Along the foot of a robot's right side cover runs a strip that clamps the 2 mm cover to the floor tabs behind it and takes knocks. The tabs have M5 threads in a row 33 mm above the floor, at x = −105, −77, 42, 66 and 90 mm from midway between the axles. From x = −60 to 31 the cover and floor are cut away up to 47 mm above the floor, and the cables there, which dip to about 25 mm, must stay in reach. When the robot drives sideways into a chair leg, the strip may take 240 N at the middle of that gap. It must stay 12 mm off the floor and clear of the tyres at x = ±147, and may stand out 12 mm from the cover, screw heads included. Yearly need: 20.

The cable gap decides this part, because there the strip has nothing behind it. To leave the cables in reach, only the lowest 8 mm of its 30 mm height can cross the gap.

I treat that bridge as held at both shoulders, 91 mm apart. The knock gives 240 × 91 / 8 = 2,730 N mm. In 4 mm sheet the section is 8 × 4² / 6 = 21.3 mm³ and the stress 128 MPa, under the 190 MPa or so that 5052-H32 stands. In 2 mm sheet it would be 512 MPa, and the bridge would stay bent. So the strip is 4 mm thick.

The notch's lower corners have an 8 mm radius, to spread the stress where the bridge begins. The strip is a flat laser-cut blank with no bends, powder coated. Its lower edge is 17 mm above the floor. The 5.5 mm holes match the row of threads, and a sixth at x = 116 has no screw.

The part in FreeCAD (millimetres):

```python
"""Lower side rail. Origin on the row of screws."""

import math
import FreeCAD as App
import Part
from FreeCAD import Vector

CLEAR = {3: 3.4, 4: 4.5, 5: 5.5, 6: 6.6}
LEFT = Vector(0, 1, 0)
POD_X0 = -118
POD_X1 = 132
SKIRT_T, SKIRT_Z0, SKIRT_Z1, SKIRT_SCREW_Z = 4, 17, 47, 33
SKIRT_SCREW_X, SKIRT_SPARE_X = (-105, -77, 42, 66, 90), 116
NOTCH_X0, NOTCH_X1, NOTCH_Z = -60, 31, 25


def outline(y, points):
    """A right-angled polygon in x and z at the given y; the third number rounds that corner."""
    corners = [Vector(x, y, z) for x, z, r in points]
    arcs = []
    for i, (x, z, r) in enumerate(points):
        corner = corners[i]
        back = (corners[i - 1] - corner).normalize()
        ahead = (corners[(i + 1) % len(corners)] - corner).normalize()
        middle = corner + (back + ahead) * (r * (1 - math.sqrt(0.5)))
        arcs.append((corner + back * r, middle, corner + ahead * r))
    edges = []
    for i, arc in enumerate(arcs):
        edges.append(Part.Arc(*arc).toShape())
        edges.append(Part.LineSegment(arc[2], arcs[(i + 1) % len(arcs)][0]).toShape())
    return Part.Face(Part.Wire(edges))


z0, z1, notch = SKIRT_Z0 - SKIRT_SCREW_Z, SKIRT_Z1 - SKIRT_SCREW_Z, NOTCH_Z - SKIRT_SCREW_Z
rail = outline(-SKIRT_T / 2, [
    (POD_X0, z0, 2), (POD_X1, z0, 2), (POD_X1, z1, 2), (NOTCH_X1, z1, 2), (NOTCH_X1, notch, 8),
    (NOTCH_X0, notch, 8), (NOTCH_X0, z1, 2), (POD_X0, z1, 2)]).extrude(LEFT * SKIRT_T)
holes = [Part.makeCylinder(CLEAR[5] / 2, SKIRT_T, Vector(x, -SKIRT_T / 2, 0), LEFT)
         for x in (*SKIRT_SCREW_X, SKIRT_SPARE_X)]
rail = rail.cut(holes)

result = rail
Part.show(result)
```
